**Function:** joins a servo motor to the gear housing of a robot's swing joint, centres it and keeps the grease in.

**Datum:** the housing's top face, on the swing axis.

- Housing: 86 mm across, 70 mm bore, four M4 threads on a 78 mm circle at 0°, 90°, 180° and 270°.
- Inside the bore, screw heads reach up to 5.2 mm below the datum.
- Motor: 60 mm square, pilot 50 mm × 3 mm, four M4 clearance holes on a 70 mm circle at 45°.
- Motor shaft: 30 mm long from the motor's face; its tip must lie 15.7 mm below the datum.
- Cover round the joint: 88 mm wide inside.
- Torque: 0.64 N·m continuous.
- Quantity: 300 a year.

The shaft fixes the thickness: 30 − 15.7 = 14.3 mm between housing and motor. Everything else is round, so I turn the piece from 6061 and drill it afterwards. It is anodised, with the fits masked.

- **Centring:** a 69.97 mm spigot enters the housing and a 50 mm bore takes the motor's pilot. The spigot is 4.5 mm long, which stops it 0.7 mm above the screw heads.
- **Sealing:** two O-rings of 1.5 mm cord, one in a groove round the spigot and one in a rebate round the motor's pilot. Both spaces are 1.15 mm deep, which squeezes the cord by 23%.
- **Screws:** the housing's four screws pass right through, outside the motor's square, so their heads clear the motor. The motor's M4 threads are blind and leave 4 mm of metal below, so no grease can follow them.

The body is 86 mm across, flush with the housing.

The part in FreeCAD (millimetres):

```python
"""Motor adapter."""

import math
import FreeCAD as App
import Part
from FreeCAD import Vector

PITCH = {3: 0.5, 4: 0.7, 5: 0.8, 6: 1, 8: 1.25}
TAP_DRILL = {3: 2.5, 4: 3.3, 5: 4.2, 6: 5, 8: 6.8}
CLEAR = {3: 3.4, 4: 4.5, 5: 5.5, 6: 6.6, 8: 9, 10: 11}
LEAD_IN = 0.5
PILOT_PLAY = 0.03


def ring(diameter, count, start=0):
    turns = [math.radians(start + 360 * k / count) for k in range(count)]
    return [(diameter / 2 * math.cos(t), diameter / 2 * math.sin(t)) for t in turns]


SERVO_200 = (60, 50, 70, 6.5, 80, 11, 30)
BRACKET_W = 86
BRACKET_H = 60
ROLLER_BEARING = (40, 65, 10)
ROLLER_Z = 4
ROLLER_TOP = ROLLER_Z + ROLLER_BEARING[2]
BEARING_NUT = (39, 51, 7)
CUP_Z = ROLLER_TOP + BEARING_NUT[2] + 2
SPLINE_D = 70
CUP_L = 21.3
SPLINE_Z = CUP_Z + CUP_L
ADAPTER_T, ADAPTER_SPIGOT, ADAPTER_SCREWS = SPLINE_Z + SERVO_200[6] - BRACKET_H, 4.5, ring(78, 4)
GROOVE_W = 2
GROOVE_H = 1.15


def holes(shape, places, top, diameter, depth):
    drills = [Part.makeCylinder(diameter / 2, depth, Vector(x, y, top - depth)) for x, y in places]
    return shape.cut(Part.makeCompound(drills))


def tapped(shape, places, top, size, depth):
    """Blind threads, drilled two and a half pitches deeper."""
    shape = holes(shape, places, top, TAP_DRILL[size], depth + 2.5 * PITCH[size])
    return holes(shape, places, top, size, depth)


def turned(points):
    """Revolves an outline of (diameter, z) about Z."""
    corners = [Vector(d / 2, 0, z) for d, z in points]
    profile = Part.Face(Part.makePolygon(corners + corners[:1]))
    return profile.revolve(Vector(0, 0, 0), Vector(0, 0, 1), 360)


def motor_holes(servo):
    return ring(servo[2], 4, 45)


GROOVE_Z = (-(ADAPTER_SPIGOT + GROOVE_W) / 2 + 0.25, -(ADAPTER_SPIGOT - GROOVE_W) / 2 + 0.25)

spigot, pilot, c = SPLINE_D - PILOT_PLAY, SERVO_200[1], LEAD_IN
adapter = turned([
    (pilot, -ADAPTER_SPIGOT), (spigot - 2 * c, -ADAPTER_SPIGOT), (spigot, c - ADAPTER_SPIGOT), (spigot, GROOVE_Z[0]), (SPLINE_D - 2 * GROOVE_H, GROOVE_Z[0]),
    (SPLINE_D - 2 * GROOVE_H, GROOVE_Z[1]), (spigot, GROOVE_Z[1]), (spigot, 0), (BRACKET_W, 0), (BRACKET_W, ADAPTER_T - c), (BRACKET_W - 2 * c, ADAPTER_T),
    (pilot + 2 * GROOVE_W, ADAPTER_T), (pilot + 2 * GROOVE_W, ADAPTER_T - GROOVE_H), (pilot, ADAPTER_T - GROOVE_H)])
adapter = holes(adapter, ADAPTER_SCREWS, ADAPTER_T, CLEAR[4], ADAPTER_T)
adapter = tapped(adapter, motor_holes(SERVO_200), ADAPTER_T, 4, 8.5)

result = adapter
Part.show(result)
```
